A silicone liner hangs a prosthetic leg from the wearer's limb by one pin, which this brief asks for. Measured down from the liner's end face: the liner has an M10 thread 9 mm deep above it; a funnel 32 mm wide begins 1 mm below and narrows to a guide bore of 8.4 mm at 10 mm. A spring latch catches the pin from one side with a lip 1 mm thick, its underside 30.5 mm down and its edge 3 mm from the axis; it draws back 2 mm. The room for the pin ends 51.5 mm down. The pin must push the latch aside on its way in, hold before the limb is fully home, and then carry 200 N at each step without rattling. Sweat, daily use, 200 a year.

An 8 mm shank fits the guide, and grooves with a root of 5.6 mm let the lip in by 1 mm. Each tooth is flat on top, where the lip holds it, and the metal above each groove widens again at 45 degrees. There are five teeth at 3.5 mm pitch, so the first catches 14 mm before home. The top one sits 0.1 mm under the lip at rest, which keeps the rattle small.

Each groove has 1.5 mm of straight root for the 1 mm lip. The root carries 200 / 24.6 = 8 MPa of pull. The lip holds it from one side, at most 4 mm off the axis, and so bends it too: 200 x 4 / 17.2 = 47 MPa, 55 in all. Hardened steel bears many times that, so wear decides the material: 420 stainless, turned and then hardened, which also stands sweat.

The nose tapers to 4 mm and nudges the latch aside. It ends 47.6 mm down, 3.9 mm short of the limit. On top, a flange of 18 mm, 3 mm thick, seats on the liner below an 8 mm M10 stud, and flats 16 mm apart take a spanner.

The model, in build123d:

```python
"""Liner pin. The liner's end face lies at z = 82 (ANCHOR_TOP), and z points up, toward the limb."""

import math
from build123d import *

M10 = (10, 1.5)
LATCH_PLAY = 0.1
LIP_Z = 51.5
ANCHOR_TOP = 82
LINER_PIN_D, TOOTH_ROOT_D, TOOTH_PITCH, TOOTH_LAND, PIN_FLANGE_D, PIN_FLANGE_H, PIN_FLANGE_AF, PIN_STUD_L = 8, 5.6, 3.5, 1.5, 18, 3, 16, 8
TOOTH_TOPS = [LIP_Z - LATCH_PLAY + k * TOOTH_PITCH for k in range(-4, 1)]
THROUGH = 120


def half_section(*points):
    """Half section of a turned piece through (radius, z); a third number is the radius of an arc that ends there."""
    with BuildSketch(Plane.XZ) as section:
        with BuildLine():
            for start, end in zip(points, points[1:] + points[:1]):
                if len(end) == 3:
                    RadiusArc(start[:2], end[:2], end[2])
                else:
                    Line(start[:2], end)
        make_face()
    return section.sketch


def stud(thread, shoulder, tip, pitches=2):
    """Outline of a threaded end from its shoulder to its tip: a relief of so many pitches, thread and chamfer."""
    r, pitch, way = thread[0] / 2, thread[1], math.copysign(1, tip - shoulder)
    depth, relief = 0.7 * pitch, shoulder + way * pitches * pitch
    return [(r - depth, shoulder), (r - depth, relief), (r, relief), (r, tip - way * depth), (r - depth, tip)]


# M10, the thread of locking liners. Every tooth passes the latch: the first catches 14 mm from home
r, root, flange, shoulder = LINER_PIN_D / 2, TOOTH_ROOT_D / 2, PIN_FLANGE_D / 2, ANCHOR_TOP - PIN_FLANGE_H
first = TOOTH_TOPS[0]
teeth = [corner for z in TOOTH_TOPS for corner in ((r, z), (root, z), (root, z + TOOTH_LAND), (r, z + TOOTH_LAND + r - root))]
with BuildPart() as pin:
    revolve(half_section((0, first - 3), (r - 2, first - 3), (r, first - 1), *teeth, (r, shoulder), (flange, shoulder), (flange, ANCHOR_TOP),
                         *stud(M10, ANCHOR_TOP, ANCHOR_TOP + PIN_STUD_L), (0, ANCHOR_TOP + PIN_STUD_L)), Axis.Z)
    Box(THROUGH, PIN_FLANGE_AF, 2 * THROUGH, mode=Mode.INTERSECT)

result = pin.part
```
